Pins 1, 3, 5 and 7 of an RJ45 jack each need a sprung contact that presses on a plug's blade with 1 N or more, carries 1.5 A and links it to a circuit board. Taking the jack's catch plane as z = 0 and the contact's height at its rest as y = 0, it rests on a ledge from z = -6.1 to -8.6 and is lifted 0.7 to 1.1 mm by the blade ahead of that; it runs in comb slots 0.52 mm wide at 1.02 mm pitch, from z = -6.1 to -7.3 and near the mouth from z = 0 to -1.8. A plastic block grips it from z = -17.5 to -20, at y = +1.2, with the even pins at y = -1.2, and the board behind is 1.6 mm thick with 0.8 mm holes; a year's need is 5,760,000.

Force and current both want metal, while the comb allows little width. I take phosphor bronze strip 0.45 mm thick, and 0.4 mm wide where it runs in the combs. Behind them it widens steadily to 1.5 mm at the root, which spreads the bending and lowers the resistance.

Roots that wide cannot lie side by side at 1.02 mm. So the contact cranks up 1.2 mm at 40 degrees; within its row the pitch is 2.04 mm, and 0.54 mm stays free between roots.

From the ledge it slopes up at 15 degrees to meet the blade, and over the last 1.6 mm of depth it turns up at 45 degrees into the front comb. I expect 1.1 to 2.2 N, to be tested, with a preload on the ledge. Bent to just the shape in which it sits, the contact would lie on the ledge unloaded and press some 0.14 N less, which leaves 0.96 N at the lowest blade, short of the 1 N. So the die forms the crank's bend at z = -10.9 to 41 degrees, 1 more than it has in place, which points the free spring down into the ledge. The program draws the contact as it sits and states the extra degree for the die as ODD_FREE. At 0.18 mm² the narrow part is the weak spot for current.

The tail narrows to 0.4 mm again, 0.6 across its corners, for the 0.8 mm hole. A progressive die cuts and bends it, with gold over nickel on the spring and tin on the tail.

The part in CadQuery (millimetres):

```python
"""Odd contact."""

from math import atan2, cos, radians, sin, tan
import cadquery as cq

JACK_D = 20  # from a jack's flange to the board
PLUG_H = 6.8
STRIP = 0.45
STRIP_R = 1
ROOT_W = 1.5
SPRING_W = 0.4
TAPER_Z = -7.6
KNEE_Z, TOE_Z, TIP_Z, SPRING_ANGLE, TOE_ANGLE = -6.5, -2.3, -0.7, 15, 45
CRANK, CRANK_Z, CRANK_ANGLE, TAIL_OUT, TAIL_NECK = 1.2, -10.2, 40, 0.9, 0.5
# For the die, not drawn: degrees by which the crank's downward bend is formed further than it sits, to preload the spring
ODD_FREE = 1
INSERT_T = 2.5
BOARD_T = 1.6
INSERT_Z = INSERT_T - JACK_D
TAIL_Z = -JACK_D - BOARD_T - TAIL_OUT


def contact_path(crank):
    """The middle line (y, z) of a contact as it sits, from its tip to its tail."""
    run, toe = CRANK / tan(radians(CRANK_ANGLE)), (TOE_Z - KNEE_Z) * tan(radians(SPRING_ANGLE))
    return [(toe + (TIP_Z - TOE_Z) * tan(radians(TOE_ANGLE)), TIP_Z), (toe, TOE_Z), (0, KNEE_Z), (0, CRANK_Z + run / 2),
            (crank, CRANK_Z - run / 2), (crank, TAIL_Z)]


def contact_side(path, d):
    """One side of the strip, at a distance d to the left of its middle line, with sharp corners."""
    angles = [atan2(z1 - z0, y1 - y0) for (y0, z0), (y1, z1) in zip(path, path[1:])]
    side = []
    for (y, z), a, b in zip(path, angles[:1] + angles, angles + angles[-1:]):
        mid, reach = (a + b) / 2, d / cos((b - a) / 2)
        side.append((y - reach * sin(mid), z + reach * cos(mid)))
    return side


def contact_edge():
    """One edge (x, z) of a contact: narrow in the plug, widest in the insert, narrow in the board."""
    narrow, wide = SPRING_W / 2, ROOT_W / 2
    return [(narrow, 0), (narrow, TAPER_Z), (wide, INSERT_Z), (wide, TAIL_NECK - JACK_D), (narrow, -JACK_D), (narrow, TAIL_Z)]


crank = CRANK

left = contact_side(contact_path(crank), STRIP / 2)
right = contact_side(contact_path(crank), -STRIP / 2)
contact = (
    cq.Workplane("YZ")
    .workplane(offset=-ROOT_W)
    .polyline(left + right[::-1])
    .close()
    .extrude(2 * ROOT_W)
)

# the strip bends to the left three times, then to the right
inside = left[1:4] + right[4:5]
outside = right[1:4] + left[4:5]
for corners, radius in ((inside, STRIP_R), (outside, STRIP_R + STRIP)):
    for y, z in corners:
        contact = contact.edges(cq.selectors.NearestToPointSelector((0, y, z))).fillet(radius)

outline = (
    cq.Workplane("XZ")
    .polyline(contact_edge() + [(-x, z) for x, z in reversed(contact_edge())])
    .close()
    .extrude(PLUG_H, both=True)
)

result = contact.intersect(outline)
```
